Each rear side sill on our robot is an open folded section, and its ends need closing and tying to the body. Measured as x from the robot's centreline and z from the floor, in mm, the body's side plate has its outer face at x 246. The sill's inner faces are at x 314 from z 38 up to 95, then along z 95 in to x 292, and at x 292 up to z 172. The bend at (314, 95) has an inside radius of 3, and the bend at (292, 95), which turns the other way, has an outside radius of 6.

One end faces a drive wheel, so grit and fingers must be kept out of the sill. A trolley leg or a boot may load the sill's outer face with 1 kN downward. The part is welded to both neighbours and must not project beyond the sill's edges. Quantity: 1600 a year.

The end has to be shut and stiffened at once, so a full plate does both jobs and a small bracket wouldn't. It is laser-cut from 4 mm S355 and tumbled, because its lower edge can be touched.

The outline follows the sill's inside: 68 wide up to z 95, then 46 wide up to z 172. The outer corner has a radius of 4, which clears the sill's bend of 3, so the plate seats against both flat faces. The re-entrant corner has a radius of 2, which clears the sill's outside radius of 6 and leaves a gap of up to 1.7 there. The weld to the sill must run across this gap, to keep grit out.

The whole 134 height is available for the weld to the body. With 1 kN acting on the sill's outer face, 71 mm out, bending there is 71,000 / (4 x 134² / 6) = 6 MPa. Thickness is therefore set by handling and welding, not by strength. The plate has no holes or bends and fits either side of the robot.

The part in build123d (millimetres):

```python
"""Cheek."""

import math
from build123d import *

WIDTH = 634
HALF = WIDTH / 2
BUMPER_Z = 38
DECK_Z = 98
SKIN_T, SKIN_R = 3, 3  # bumpers, decks, sills and brackets: sheet and inside bend radius
UNDER_DECK = DECK_Z - SKIN_T
WALL_OUT = 246
SILL_X, SILL_TOP = 295, 172  # outer face and top of the sill's upstand
CHEEK_T = 4


def rounded_corner(before, corner, after, radius):
    """Start, middle and end of the arc that rounds a corner."""
    a, b = (before - corner).normalized(), (after - corner).normalized()
    half = math.acos(max(-1, min(1, a.dot(b)))) / 2
    return corner + a * (radius / math.tan(half)), corner + (a + b).normalized() * (radius / math.sin(half) - radius), corner + b * (radius / math.tan(half))


class Contour(BaseSketchObject):
    """A closed outline through corners (x, y), or (x, y, radius) where they are round."""

    def __init__(self, *corners, mode=Mode.ADD):
        points = [Vector(c[0], c[1]) for c in corners]
        arcs = [rounded_corner(points[k - 1], p, points[(k + 1) % len(points)], c[2]) if len(c) > 2 else (p,) for k, (p, c) in enumerate(zip(points, corners))]
        edges = []
        for arc, following in zip(arcs, arcs[1:] + arcs[:1]):
            if len(arc) == 3:
                edges.append(Edge.make_three_point_arc(*arc))
            if (following[0] - arc[-1]).length > 1e-6:
                edges.append(Edge.make_line(arc[-1], following[0]))
        super().__init__(Face(Wire(edges)), mode=mode)


def cheek(*head):
    """Joins a sill to the side wall; `head` is the corners of its top, from the sill inward."""
    outer, inner = HALF - SKIN_T, SILL_X - SKIN_T
    with BuildPart() as plate:
        with BuildSketch(Plane.XZ):
            Contour((WALL_OUT, BUMPER_Z), (outer, BUMPER_Z), (outer, UNDER_DECK, SKIN_R + 1), (inner, UNDER_DECK, 2), *head, (WALL_OUT, SILL_TOP))
        extrude(amount=CHEEK_T / 2, both=True)
    return plate.part


result = cheek((SILL_X - SKIN_T, SILL_TOP))
```
